One end of a toy's battery box contains the switch and the soldered terminals. A fixed cap closes it over an ABS tray.

Datum: X along the box, Y across, Z up from the seam.

- The cap spans X 22.5 to 36.5. The box is 35.6 mm wide and its top is at Z 8.6.
- Switch: 7.6 x 17 x 7.4 mm, centred at X 29.3, standing on the seam. Its lever is 3.6 x 5 mm, moves ±3.5 mm along Y and is pushed with 2 N.
- Two terminals, 7 mm wide, clip over a tray wall at X 23, Y ±7.4. Their tops are at Z 3.8 and they must not lift.
- The battery cover's latch, 4 mm wide, passes between them above Z 3.9.
- Two 2 x 8 mm screws come up from the tray at X 29.3, Y ±10.9, with their heads seated at Z -1.1.
- Round each screw the tray has a socket that locates the cap. Its bore is 4.7 mm, it stands 1.6 mm above the seam and it is open toward the switch. Ribs of the tray hold the switch along X.
- Two 1.2 mm leads leave the end wall at Y 11.4, turn down under the box and need strain relief.
- 50,000 a year.

The cap has to clamp everything under it, so that nothing else needs fastening. It is an ABS moulding with 1.1 mm walls.

Its roof ends 0.1 mm above the switch. Two screw bosses of 2.3 mm radius stand 0.1 mm from the switch's ends and take the push on the lever. Each has a 1.6 mm pilot hole, 7.5 mm deep, so a screw enters by 6.9 mm and never reaches the roof. Less the 0.3 mm lead-in and its 1.6 mm point, its full thread bites over 5 mm.

A wall across the open end stops 0.1 mm above the terminals and holds them down. Between its halves an opening 7.8 mm wide at the bottom lets the latch through. Its sides lean 4 degrees, because the mould's halves shut on each other there.

The lever's slot is 4.8 x 13 mm, which leaves at least 0.4 mm at each end of its travel. In the end wall a notch closes to 0.9 mm on the 1.2 mm leads, and it widens outward, but only upward. The leads turn down, over the tray's end wall, where a square edge would kink them. The tray's designer is therefore asked to round that edge to 0.5 mm under the notch, from Y 9.6 to 13.2. The tray doesn't have this rounding yet, and must get it before it is made. The notch's narrow part ends 0.55 mm inside the outer face, so the rounding takes nothing from its grip on the leads.

The part in build123d (millimetres):

```python
"""Switch cap."""

import functools
import math
from build123d import *

PLAY = 0.2  # clearance of the switch between the screw bosses, both ends together
LEAD_IN = 0.3
DRAFT, BORE_DRAFT = 1, 0.6
SHUT_OFF = 4  # lean of an edge along which the mould's halves shut on each other
SCREW_PILOT = 1.6
CAP_SCREW_L = 8
LEAD_D = 1.2
LEAD_PINCH = 0.9  # strain relief: the screws shut each notch to this height on the leads
BOX_W, BOX_HALF, BOX_R, BOX_WALL = 35.6, 8.6, 8.2, 1.1
BOX_START, BOX_SPLIT, BOX_END = -34.7, 22.5, 36.5
BOX_EDGES, BOX_LEANS = (1.4, 2.2), (1.5, 3)  # edge radius and slope of the closed end and of the switch end
CELL_Y = 7.4
WALL_TOP = 3.5
CONTACT_T = 0.3
TERMINAL_W = 7
SWITCH_X = 29.3
SWITCH_L = 17
SWITCH_THROW = 3.5
LEVER_W = 3.6
LEVER_L = 5
CAP_SCREW_Y = 10.9
CAP_BOSS_R = CAP_SCREW_Y - (SWITCH_L + PLAY) / 2
CAP_NOTCH_Y = 11.4
CLIP_Z = WALL_TOP + CONTACT_T


def tan(degrees):
    return math.tan(math.radians(degrees))


def level(z):
    return Plane.XY.offset(z)


def cored_hole(d, z0, z1, lead_in=LEAD_IN):
    """The room of a hole of that size at its mouth z0, which narrows toward z1 by the draft of its core pin."""
    way = math.copysign(1, z1 - z0)
    with BuildPart() as hole:
        with BuildSketch(Plane.XZ):
            Polygon((0, z0), (d / 2 + lead_in, z0), (d / 2, z0 + way * lead_in), (d / 2 - abs(z1 - z0) * tan(BORE_DRAFT), z1), (0, z1), align=None)
        revolve(axis=Axis.Z)
    return hole.part


def lead_notch(x, y, z, wall, beyond=1.0):
    """The way out for the two leads, in a seam at the height z of a wall that ends at x: a jaw inside, a bell mouth outside."""
    jaw, mouth = 2 * LEAD_PINCH, 2 * LEAD_D + 1
    with BuildPart() as notch:
        for place, height in ((x - 1.5 * wall, jaw), (x - wall / 2, jaw), (x, mouth), (x + beyond, mouth)):
            with BuildSketch(Plane.YZ.offset(place)):
                with Locations((y, z)):
                    RectangleRounded(3 * LEAD_D, height, 0.6)
        loft(ruled=True)
    return notch.part


def box_section(inset=0.0):
    with BuildSketch() as section:
        RectangleRounded(BOX_W - 2 * inset, 2 * (BOX_HALF - inset), BOX_R - inset)
    return section.sketch


@functools.cache
def box_body(way, inset=0.0):
    """The upper (way 1) or lower (way -1) half of the box, solid, so much inside its skin."""
    x0, x1, high = BOX_START + inset, BOX_END - inset, 2 * BOX_HALF
    with BuildPart() as body:
        extrude(Plane.YZ * box_section(inset), amount=BOX_END - BOX_START, both=True)
        with BuildSketch(Plane.XZ):
            Polygon(*[(x0, 0), (x1, 0), (x1 - high * tan(BOX_LEANS[1]), way * high), (x0 + high * tan(BOX_LEANS[0]), way * high)][::way], align=None)
        extrude(amount=BOX_W, both=True, mode=Mode.INTERSECT)
        for end, radius in zip((0, -1), BOX_EDGES):
            fillet([e for e in body.faces().sort_by(Axis.X)[end].edges() if abs(e.center().Z) > 0.01], radius - inset)
    return body.part


def box_shell(way, x0, x1):
    with BuildPart() as shell:
        add(box_body(way))
        add(box_body(way, BOX_WALL), mode=Mode.SUBTRACT)
        with Locations(((x0 + x1) / 2, 0)):
            Box(x1 - x0, 2 * BOX_W, 4 * BOX_HALF, mode=Mode.INTERSECT)
    return shell.part


def cap_doorway():
    """The opening of the cap toward the cover, seen along x: under the wall that holds the terminals down, and between its halves for the latch."""
    sill, half = CLIP_Z + 0.1, CELL_Y - TERMINAL_W / 2
    top = half - (BOX_HALF - sill) * tan(SHUT_OFF)
    with BuildSketch() as doorway:
        Polygon((-BOX_W, 0), (BOX_W, 0), (BOX_W, sill), (half, sill), (top, BOX_HALF), (-top, BOX_HALF), (-half, sill), (-BOX_W, sill), align=None)
        add(box_section(BOX_WALL), mode=Mode.INTERSECT)
    return doorway.sketch


with BuildPart() as inside:
    with BuildSketch(level(BOX_HALF)):  # screw bosses, whose tips enter the tray's sockets
        with Locations((SWITCH_X, CAP_SCREW_Y), (SWITCH_X, -CAP_SCREW_Y)):
            Circle(CAP_BOSS_R)
    extrude(amount=-BOX_HALF, taper=DRAFT / 2)
    chamfer(inside.edges().group_by(Axis.Z)[0], LEAD_IN)
    with Locations((BOX_SPLIT, 0, CLIP_Z + 0.1)):  # wall that holds the terminals down
        Box(BOX_WALL, BOX_W, BOX_HALF, align=(Align.MIN, Align.CENTER, Align.MIN))
    extrude(Plane.YZ.offset(BOX_SPLIT) * cap_doorway(), amount=BOX_WALL, mode=Mode.SUBTRACT)
    add(box_body(1, BOX_WALL / 2), mode=Mode.INTERSECT)
with BuildPart() as cap:
    add(box_shell(1, BOX_SPLIT, 2 * BOX_END))
    add(inside.part)
    with BuildSketch(level(BOX_HALF)):
        with Locations((SWITCH_X, 0)):
            RectangleRounded(LEVER_W + 1.2, LEVER_L + 2 * SWITCH_THROW + 1, 0.5)
    extrude(amount=-BOX_WALL - 0.1, taper=3 * DRAFT, mode=Mode.SUBTRACT)
    fillet(cap.faces().sort_by(Axis.Z)[-1].inner_wires()[0].edges(), 0.4)
    with Locations((SWITCH_X, CAP_SCREW_Y), (SWITCH_X, -CAP_SCREW_Y)):
        add(cored_hole(SCREW_PILOT, 0, CAP_SCREW_L - BOX_WALL + 0.6), mode=Mode.SUBTRACT)
    with BuildSketch(Plane.XZ):  # draft of the face toward the cover
        Polygon((BOX_SPLIT - 1, 0), (BOX_SPLIT, 0), (BOX_SPLIT + BOX_W * tan(BORE_DRAFT), BOX_W), (BOX_SPLIT - 1, BOX_W), align=None)
    extrude(amount=BOX_W, both=True, mode=Mode.SUBTRACT)
    add(lead_notch(BOX_END, CAP_NOTCH_Y, 0, BOX_WALL), mode=Mode.SUBTRACT)

result = cap.part
```
